The driven roller that holds back the web in a tape mounter needs a core that carries its rubber cover and takes torque from a belt pulley; 60 a year. From the left side plate's inner face, measured to the right, 6901 bearings (12 mm bore, 6 mm wide) lie at −6 to 0 and 352 to 358 mm, the cover is 32 mm inside and reaches from 26 to 326 mm, and the pulley, with a 10 mm bore and an M4 set screw, sits from −55 to −27 mm. The motor gives at most 0.33 N m and a pinch roller presses with about 30 N; for service the right bearing is pushed out through the right plate, and the core then swings forward through a slot 17 mm wide.

Torque has to travel from the pulley to the rubber, so this roller cannot turn loosely on a fixed shaft. I make body, journals and drive end in one piece of 303 bar, with no joint that could slip.

- **Body:** 32 mm over 300 mm, the bar's own bright surface, for the rubber to be moulded on.
- **Steps:** 15 mm thick between body and bearings. Their ends, 352 mm apart, locate both inner rings. With the right bearing pushed outside its plate, this 15 mm part passes through the 17 mm slot.
- **Journals:** 12.01 mm, a light press fit in the bearings.
- **Drive end:** just under 10 mm, with a flat 4.5 mm from the axis for the pulley's set screw. The full torque twists it with about 330 / 196 = 1.7 N/mm².

The stresses are small; bearings, pulley and cover set the diameters. Only the ends are turned, and the flat is milled.

The part in CadQuery (millimetres):

```python
"""Tension core."""

import cadquery as cq

BEARINGS = {6002: (15, 32, 9), 6800: (10, 19, 5), 6901: (12, 24, 6), 6902: (15, 28, 7)}  # bore, outside, width
JOURNAL_PRESS = 0.01
INNER = 176
FACE = 300
TENSION_CORE = 32
STUB_D, STUB_FLAT, STUB = 10, 4.5, (26, 56)  # shaft end for the pulley, behind the left plate's inner face


def turned(points):
    """Revolves an outline (radius, z) about z."""
    return cq.Workplane("XZ").polyline(points).close().revolve(360, (0, 0), (0, 1))


def journal_d(number):
    return BEARINGS[number][0] + JOURNAL_PRESS


def drive_stub():
    """The shaft's left end, with a flat for the set screw."""
    r = STUB_D / 2 - 0.01
    stub = turned([(0, -STUB[1]), (r - 0.5, -STUB[1]), (r, 0.5 - STUB[1]), (r, -STUB[0]), (0, -STUB[0])])
    flat = cq.Workplane("XY", origin=(STUB_FLAT, 0, -STUB[1])).box(
        STUB_D - STUB_FLAT, STUB_D, STUB[1] - STUB[0] - 0.5, centered=(False, True, False)
    )
    return stub.cut(flat)


bore, end = journal_d(6901), 2 * INNER + BEARINGS[6901][2] + 2
core = (
    turned([(0, -STUB[0]), (bore / 2 - 0.5, -STUB[0]), (bore / 2, 0.5 - STUB[0]), (bore / 2, end - 0.5), (bore / 2 - 0.5, end), (0, end)])
    .union(cq.Workplane("XY").circle(15 / 2).extrude(2 * INNER))
    .union(cq.Workplane("XY", origin=(0, 0, INNER - FACE / 2)).circle(TENSION_CORE / 2).extrude(FACE))
    .union(drive_stub())
)

result = core
```
